An induction motor's rotor needs its conducting cage: bars through a laminated pack, joined at both ends. The pack is 160 mm long and 69.4 mm in diameter, with 26 closed slots from 24 to 34.2 mm radius, 2.4 mm wide inside and 4.7 mm outside, skewed 10° over the length. Beyond each end face 16 mm is free, out to 36 mm radius, where the winding begins; a 38 mm shaft collar passes through the front end. The motor gives 7 N m continuously at 1,500 rpm, where slip should stay under 6%, and 23.5 N m for short times. It reaches 10,000 rpm, and the complete 5.3 kg rotor must then be balanced to G1, with provision for correction at both ends. Yearly need: 20,000.

The slots are closed and skewed, so bars can't be pushed in; the cage is poured into the pack, which stands in a steel die. Our foundry pours A356. It conducts at 39% IACS, less than pure aluminium, so the section has to make up for it: bars of 34 mm² fill the slots, and rings 10 mm thick, from 44 to 68.8 mm, give about 117 mm². I estimate 5% slip at 7 N m, or 58 W; a test must confirm it.

The 44 mm bore clears the collar by 3 mm all round. At 10,000 rpm the ring's rim runs at 36 m/s, which stresses it by only about 3.5 MPa.

G1 allows the rotor about 5 g mm, or 2.5 g mm at each end. Each ring therefore carries seven drafted pegs, 4.2 mm thick and 4.5 mm high, on a 56 mm circle. One M4 washer on a peg corrects about 8 g mm, more than three times what may remain at an end, so it is clipped where less is needed, and the peg is riveted over it.

The model, in FreeCAD:

```python
"""Rotor cage."""

import math
import FreeCAD as App
import Part
from FreeCAD import Vector

STACK = 160
SLOTS = 36
BARS = 26
SKEW = 360 / SLOTS
BAR = [(24, -1.2, 1.3), (34.2, -2.35, 1.6), (34.2, 2.35, 1.6), (24, 1.2, 1.3)]
END_RING_BORE, END_RING_D, END_RING_T = 44, 68.8, 10
PEGS, PEG_PCD, PEG_D, PEG_H = 7, 56, 4.2, 4.5
BALANCED_PEGS, PEG_HEAD_D, PEG_HEAD_H = (0, 3), 6.4, 1.5
WASHER_T = 0.8


def polar(radius, angle):
    return radius * math.cos(math.radians(angle)), radius * math.sin(math.radians(angle))


def ring_of(diameter, start, count=4):
    return [polar(diameter / 2, start + 360 * k / count) for k in range(count)]


def turned_by(points, angle):
    c, s = polar(1, angle)
    return [(x * c - y * s, x * s + y * c, *rest) for x, y, *rest in points]


def slope(depth, angle):
    return depth * math.tan(math.radians(angle))


def outline(points, z):
    """A closed wire at height z through corners (x, y, radius)."""
    corners = [Vector(x, y, z) for x, y, radius in points]
    arcs = []
    for k, (x, y, radius) in enumerate(points):
        corner = corners[k]
        back = (corners[k - 1] - corner).normalize()
        ahead = (corners[(k + 1) % len(corners)] - corner).normalize()
        half = back.getAngle(ahead) / 2
        reach = radius / math.tan(half)
        middle = corner + (back + ahead).normalize() * (radius / math.sin(half) - radius)
        arcs.append((corner + back * reach, middle, corner + ahead * reach))
    edges = []
    for arc, following in zip(arcs, arcs[1:] + arcs[:1]):
        edges.append(Part.Arc(*arc).toShape())
        edges.append(Part.LineSegment(arc[2], following[0]).toShape())
    return Part.Wire(edges)


def core_pin(place, d, start, end, draft):
    """A round pin along z that narrows from d at start."""
    height = abs(end - start)
    way = 1 if end > start else -1
    return Part.makeCone(d / 2, d / 2 - slope(height, draft), height, Vector(*place, start), Vector(0, 0, way))


PEG_PLACES, RING_FACES = ring_of(PEG_PCD, 0, PEGS), ((-END_RING_T, -1), (STACK + END_RING_T, 1))


def skewed_bar():
    sections = [outline(turned_by(BAR, SKEW * k / 2), STACK * k / 2) for k in range(3)]
    return Part.makeLoft(sections, True, False, False, 8)


def end_ring(top, way):
    """One ring as cast, without its pegs."""
    inner, outer = END_RING_BORE / 2, END_RING_D / 2
    base, axis = Vector(0, 0, top - way * END_RING_T), Vector(0, 0, way)
    ring = Part.makeCone(outer, outer - 0.6, END_RING_T, base, axis)
    ring = ring.cut(Part.makeCone(inner, inner + 0.8, END_RING_T, base, axis))
    rims = [e for e in ring.Edges if abs(e.CenterOfMass.z - top) < 0.001]
    return ring.makeFillet(1, rims)


solids = []
for balanced, (top, way) in zip(BALANCED_PEGS, RING_FACES):
    solids.append(end_ring(top, way))
    neck, head = top + way * WASHER_T, top + way * (WASHER_T + PEG_HEAD_H)
    for peg, place in enumerate(PEG_PLACES):
        if peg == balanced:
            solids.append(core_pin(place, PEG_D, top, neck, 3))
            solids.append(core_pin(place, PEG_HEAD_D, neck, head, 10))
        else:
            solids.append(core_pin(place, PEG_D, top, top + way * PEG_H, 3))

bar = skewed_bar()
for k in range(BARS):
    solids.append(bar.rotated(Vector(0, 0, 0), Vector(0, 0, 1), 360 * k / BARS))

result = solids[0].multiFuse(solids[1:])
Part.show(result)
```
